Between the two banks of rollers on a pallet vehicle's deck, drive chains run along both sides of a steel beam. People reach over this deck, so the chains must be covered.

Datum: the beam's top face, 30 mm wide, and its middle.
- M4 threads in the beam at 171.45 and 400.05 either way along it.
- Roller tops stand 6 mm above the datum; pallets pass over them and must not touch the cover.
- Chains reach up to 1.6 below the datum and 33.6 out from the middle. The rollers' full diameter starts 43 out.
- Between these, nine roller hubs 34 mm across cross on each side, pitch 114.3, centred on the middle, axes 32 below the datum.
- Load stops rise at both ends, 1,022 apart. To let a pallet pass, a stop drops until its top is 27 below the datum. Raised, it is open underneath from 13 below the datum.
- The last chains reach 487.6 from the middle along the beam.
- The beam's top face ends 486 from the middle. A foot 30 wide runs on to 509, its top 50 below the datum. The M12 screw head on it is 18 across and reaches up to 38 below the datum and 506 out.
- No finger may reach a chain from above. 40 a year.

Fingers would come in from above, through the slit beside the rollers and round the ends, so the cover needs a top, two sides and two ends. I fold it from one sheet of 2 mm DC01 into a channel 80 wide and 1,016 long, and powder coat it white.

Its top ends 2 above the datum, 4 below the roller tops. The flanges occupy 38 to 40 from the middle: 4.4 clear of the chains and 3 of the rollers. They reach 66 down, past the chains that run from hub to hub.

Nine notches in each flange let it drop over the hubs. They are 38 wide with round tops, so a gap of only 2 mm stays above and beside each hub. All are cut in the flat, before folding.

With open ends, a finger could hook in over a lowered stop through a gap 27 high and meet a chain 20 further in. So each end has a tab folded down from the top, 70 wide and reaching 66 below the datum, with its outer face 508 from the middle, 3 clear of the stop. A slit 1 wide on each side parts its fold from those of the flanges, so that the sheet doesn't tear there.

A notch lets each tab drop over the beam's foot and screw. It is 34 wide up to 48 below the datum, and from there 22 wide up to 35 below. At 34 all the way up it would leave 10 beside the screw's head, and a thin finger could get in there under a raised stop; the narrow part leaves 5.

Four M4 screws hold it. With them out the cover lifts straight off, and the chains can be reached from above.

CAD program (build123d, mm):

```python
"""Chain cover."""

from build123d import *

CHAIN_PITCH = 12.7
ROLLERS = 9
ROLLER_PITCH = 9 * CHAIN_PITCH
ROLLER_Z = 575
ROLLER_X = [(k - ROLLERS // 2) * ROLLER_PITCH for k in range(ROLLERS)]
SPINE_TOP = 607
STRIP_HALF, STRIP_W, STRIP_T, STRIP_DROP, STRIP_SLOT = 508, 80, 2, 66, 38
STRIP_SCREW_X = [k * ROLLER_PITCH for k in (-3.5, -1.5, 1.5, 3.5)]
TAB_W, TAB_SLIT = 70, (1, 5)  # the slits beside a tab's fold: width and depth
TAB_NOTCH = [(34, -48), (22, -35)]  # width and top, over the beam's foot and over its screw
CLEAR = {3: 3.4, 4: 4.5, 5: 5.5, 6: 6.6, 8: 9, 10: 11, 12: 13.5}
RIGHT = (1, 0, 0)
BACK = (0, 1, 0)
UP = (0, 0, 1)
HANGING = (Align.CENTER, Align.CENTER, Align.MAX)


def at(x=0, y=0, z=0, way=UP, across=None, turn=0):
    """A place whose z axis points along way."""
    across = across or (BACK if abs(way[0]) > 0.9 else RIGHT)
    return Plane((x, y, z), x_dir=across, z_dir=way).location * Rot(0, 0, turn)


def drill(points, way, diameter, depth):
    """Holes into the face that looks along way."""
    with Locations(*[at(*point, way) for point in points]):
        Cylinder(diameter / 2, depth, align=HANGING, mode=Mode.SUBTRACT)


def rounded(corners):
    """A sketch through corners (x, y) or (x, y, radius)."""
    with BuildSketch() as shape:
        Polygon(*[corner[:2] for corner in corners], align=None)
        for x, y, *radius in corners:
            if radius:
                fillet(shape.vertices().sort_by_distance((x, y, 0))[0], radius[0])
    return shape.sketch if shape.sketch.face().normal_at().Z > 0 else Sketch([-shape.sketch.face()])


def strip(middle, thickness, radius):
    """The section of a bent sheet along its middle line, with this inside radius."""
    points = [Vector(point) for point in middle]
    ways = [(b - a).normalized() for a, b in zip(points, points[1:])]
    faces = []
    for side in (1, -1):
        corners = []
        for point, a, b in zip(points, ways[:1] + ways, ways + ways[-1:]):
            corner = point + Vector(-a.Y - b.Y, a.X + b.X) * (side * thickness / 2 / (1 + a.dot(b)))
            bend = a.cross(b).Z * side
            corners.append((corner.X, corner.Y) + (() if abs(bend) < 1e-9 else (radius + thickness * (bend < 0),)))
        faces.append(corners)
    return rounded(faces[0] + faces[1][::-1])


STRIP_BEND = [(side * (STRIP_W - STRIP_T) / 2, z) for side, z in ((-1, -STRIP_DROP), (-1, STRIP_T / 2), (1, STRIP_T / 2), (1, -STRIP_DROP))]
TAB_BEND = [(side * (STRIP_HALF - STRIP_T / 2), z) for side, z in ((-1, -STRIP_DROP), (-1, STRIP_T / 2), (1, STRIP_T / 2), (1, -STRIP_DROP))]

with BuildPart() as cover:
    extrude(Plane.YZ * strip(STRIP_BEND, STRIP_T, STRIP_T), amount=STRIP_HALF, both=True)
    with Locations((-STRIP_HALF, 0, 0), (STRIP_HALF, 0, 0)):  # room for the tabs' folds and the slits beside them
        Box(2 * TAB_SLIT[1], TAB_W + 2 * TAB_SLIT[0], 3 * STRIP_T, mode=Mode.SUBTRACT)
    extrude(Plane.XZ * strip(TAB_BEND, STRIP_T, STRIP_T), amount=TAB_W / 2, both=True)  # the tabs keep fingers out of the ends
    for wide, top in TAB_NOTCH:
        with Locations((0, 0, top)):
            Box(2 * STRIP_HALF + STRIP_T, wide, STRIP_DROP, align=HANGING, mode=Mode.SUBTRACT)
    with BuildSketch(Plane.XZ):
        with Locations(*[(x, ROLLER_Z - SPINE_TOP - STRIP_DROP / 2) for x in ROLLER_X]):
            SlotCenterToCenter(STRIP_DROP, STRIP_SLOT, rotation=90)
    extrude(amount=STRIP_W / 2, both=True, mode=Mode.SUBTRACT)
    drill([(x, 0, STRIP_T) for x in STRIP_SCREW_X], UP, CLEAR[4], STRIP_T)

result = cover.part
```
